Cooks drop four ingredient boxes into a sliding tray, often in a hurry. A gripper then expects each box close against the tray's left lip. This part brings them there.

- Datum: x from the left lip's inner face, z from the tray's floor.
- The right lip's inner face is at x 170 and rises to z 16.5. Above it the space is free up to z 40.
- The tray is 465 mm long inside.
- A seated box stands on supports at z 4.5, its foot from x 0.5 to 154.5, with the left and right edges rounded to a radius of 2.3 mm. Its right wall leans out to x 164.5 at z 150.
- A box may come down 10 mm too far to the right, dry or wet.
- A full box weighs 2.2 kg.
- The tray is 1.5 mm stainless steel, washed daily.
- 300 a year.

No moving part is needed, as the box's own weight can push it left. A strip of 0.8 mm stainless 304, 455 mm long, is laser-cut and folded once. Its flat foot, 16.5 mm wide, is welded to the tray's floor and lies below the boxes. The other leg rises at 65 degrees.

The slope is that steep because steel can stick on steel when dry, with a friction of 0.6 to 0.8. But the ramp carries only about half the box, and the other half drags on the tray's left side. At a friction of 0.8, an angle of 39°, a bare ramp pushes left with tan (65° - 39°), or 0.5 of its half, and the other half holds back with 0.8. On bare steel the box slides only up to a friction of about tan 32.5°, or 0.64, so a dry one can hang on the slope.

So the slope gets a PTFE coat for food, about 0.03 mm thick, baked on after the ramp is welded into the tray. With a friction of 0.2 on the coat, an angle of 11°, the push is tan 54°, or 1.4, against 0.8, and the box slides down dry or wet. Scouring wears the coat, so the tray is washed with a soft sponge, and the slope is coated anew once steel shows through.

The ramp starts beside the seated foot, which it clears by about 0.3 mm with its coat on, and ends at z 34.5, just inside the right lip's face. It so catches a box that is up to 13 mm too far right. With 5 mm free at each end it drops into the tray without fitting. Its long edges are broken by 0.2 mm.

CAD program (CadQuery, mm):

```python
"""Tray ramp, drawn where it sits in the machine: the brief's datum lies at x 601.5 and z 1281.5, and y runs along the tray."""

import math
import cadquery as cq

THIN = 0.8
STIFF = 1.5
BEND_R = 1.5
EDGE_BREAK, LONG_EDGE = 0.2, 20  # chamfer on both sides of the long cut edges
BOX_COUNT, BOX_PITCH, BOX_W, STATION_Y = 4, 115, 110, 512
BOX_YS = [STATION_Y - BOX_PITCH * k for k in range(BOX_COUNT)][::-1]
TRAY_Z = 1280
TRAY_END_GAP = 5
TRAY_Y = (BOX_YS[0] - BOX_W / 2 - TRAY_END_GAP - STIFF, BOX_YS[-1] + BOX_W / 2 + TRAY_END_GAP + STIFF)
RAMP_X, RAMP_ANGLE, RAMP_TOP_Z, RAMP_L = (738, 754.5), 65, 1316, 455  # pushes each box toward the tray's left lip; the slope is PTFE-coated after welding, as a dry box can hang on bare steel

floor = TRAY_Z + STIFF
angle = math.radians(RAMP_ANGLE)
reach = (BEND_R + THIN) * math.tan(angle / 2)  # from the sharp corner to either end of the bend
slope_l = (RAMP_TOP_Z - floor) / math.sin(angle)


def on_slope(distance, offset=0):
    """Point (x, z) up the slope from the sharp corner, offset into the metal."""
    return (
        RAMP_X[1] + distance * math.cos(angle) - offset * math.sin(angle),
        floor + distance * math.sin(angle) + offset * math.cos(angle),
    )


ramp = (
    cq.Workplane("XZ", origin=(0, (sum(TRAY_Y) + RAMP_L) / 2, 0))
    .moveTo(RAMP_X[0], floor)
    .lineTo(RAMP_X[1] - reach, floor)
    .tangentArcPoint(on_slope(reach), relative=False)
    .lineTo(*on_slope(slope_l))
    .lineTo(*on_slope(slope_l, THIN))
    .lineTo(*on_slope(reach, THIN))
    .tangentArcPoint((RAMP_X[1] - reach, floor + THIN), relative=False)
    .lineTo(RAMP_X[0], floor + THIN)
    .close()
    .extrude(RAMP_L)
)

# the chamfer runs on around the bend and along the foot
result = (
    ramp.faces("<Y or >Y or <X or >Z")
    .edges("%LINE")
    .filter(lambda edge: edge.Length() > LONG_EDGE)
    .chamfer(EDGE_BREAK)
)
```
